- Lower half of a 24 kHz ultrasonic converter: it passes the ceramic's vibration to a horn and is the one place where the converter is held.
- Datum: the face under the ceramic, distances downward in mm.
- Ceramic: rings 45 across with a 15 bore, 21.2 thick in all with their electrodes, under a 14 thick steel back mass. The whole makes half a wave.
- An M12 bolt clamps them with 42 kN and enters this part by 19.8.
- Holding: the housing has faces 0.6 and 8.4 below the datum, with a 62 bore between them. Two rubber rings, 55 inside and 3 thick, fill that space on either side of whatever is held, each squeezed to 2.4. They must also centre the part.
- Below the lower face the housing's bore is 50 for another 8.
- Horn: 38 across, on an M10 stud that enters by 12.5. It is tightened with spanners; the housing can't resist torque.

Low loss, high strength and light weight point to 7075-T6. The tapped threads fill 7/8 of the cylinder on which they would shear, so over the 19.8 mm of M12 thread, 42 kN is about 64 MPa of shear, which it carries easily.

The room for the rubber settles the flange: 7.8 − 2 × 2.4 = 3 mm thick. It is 60.5 mm across, so it clears the 62 mm bore. Steps of 55 mm diameter, 1.6 mm high on each side, seat the rubber rings and so centre the part.

The body matches the ceramic at 45 mm, then runs through a 26 mm long cove to a 34 mm nose. The smaller area raises the stroke, at most by (45/34)² = 1.75, and the cove avoids a sharp corner that would crack.

Total length is 62 mm, a first value to be trimmed on an analyser. Flats 32 mm across the nose take the spanner, since the housing can't. It is turned, the flats are milled, and the ceramic face is lapped so that the brittle rings bear evenly.

CAD program (OpenSCAD, mm):

```openscad
// Front mass, nose down: z = 0 is the face on the horn, and the brief's datum is at z = FRONT_L.
// LOCK_SEAT, NODE_Z and STACK_Z are heights above the housing's mouth.

$fn = 96;

LOCK_SEAT = 9;
ORING_BORE = 55;
SQUEEZED = 2.4;
NODE_D = 60.5;
NODE_T = 3;
NODE_STEP = 1.6;
NODE_Z = LOCK_SEAT + SQUEEZED;
STACK_Z = NODE_Z + 2 * NODE_T;
PIEZO_D = 45;
FRONT_BASE = 12;
FRONT_COVE = 26;
FRONT_NOSE = 18;
FRONT_D = 34;
FRONT_L = STACK_Z - NODE_Z + FRONT_BASE + FRONT_COVE + FRONT_NOSE;
STUD_D = 10;
BOLT_TAP = [12, 1.75, 23];  // diameter, pitch, depth
STUD_TAP = [STUD_D, 1.5, 15];
FRONT_FLATS = [32, 9, 12];  // across, middle, length
eps = 0.01;

module barrel(d, z0, z1) {
    translate([0, 0, z0]) cylinder(d = d, h = z1 - z0);
}

module flats(across, middle, length) {
    for (s = [-1, 1])
        translate([0, s * (across / 2 + 5), middle]) cube([50, 10, length], center = true);
}

// A blind thread along z, drilled three pitches deeper.
module tapped(d, pitch, depth) {
    barrel(d, -eps, depth);
    barrel(d - pitch, -eps, depth + 3 * pitch);
}

// A body of d that runs down through a cove into a thinner nose, which ends at z = 0.
module horn(d, length, body, cove, nose) {
    step = (d - nose) / 2;
    r = (step * step + cove * cove) / (2 * step);  // the cove leaves the nose tangentially
    sweep = asin(cove / r);
    steps = 24;
    throat = [nose / 2, length - body - cove];
    rotate_extrude()
        polygon(concat(
            [[0, 0], [nose / 2, 0]],
            [for (i = [0 : steps]) let (a = sweep * i / steps)
                throat + r * [1 - cos(a), sin(a)]],
            [[d / 2, length], [0, length]]
        ));
}

difference() {
    union() {
        horn(PIEZO_D, FRONT_L, FRONT_L - FRONT_COVE - FRONT_NOSE, FRONT_COVE, FRONT_D);
        barrel(NODE_D, FRONT_L - 2 * NODE_T, FRONT_L - NODE_T);  // flange at the node
        barrel(ORING_BORE, FRONT_L - 2 * NODE_T - NODE_STEP, FRONT_L - NODE_T + NODE_STEP);  // seats on which the rubber rings centre it
    }
    flats(FRONT_FLATS[0], FRONT_FLATS[1], FRONT_FLATS[2]);
    translate([0, 0, FRONT_L]) rotate([180, 0, 0])
        tapped(BOLT_TAP[0], BOLT_TAP[1], BOLT_TAP[2]);
    tapped(STUD_TAP[0], STUD_TAP[1], STUD_TAP[2]);
}
```
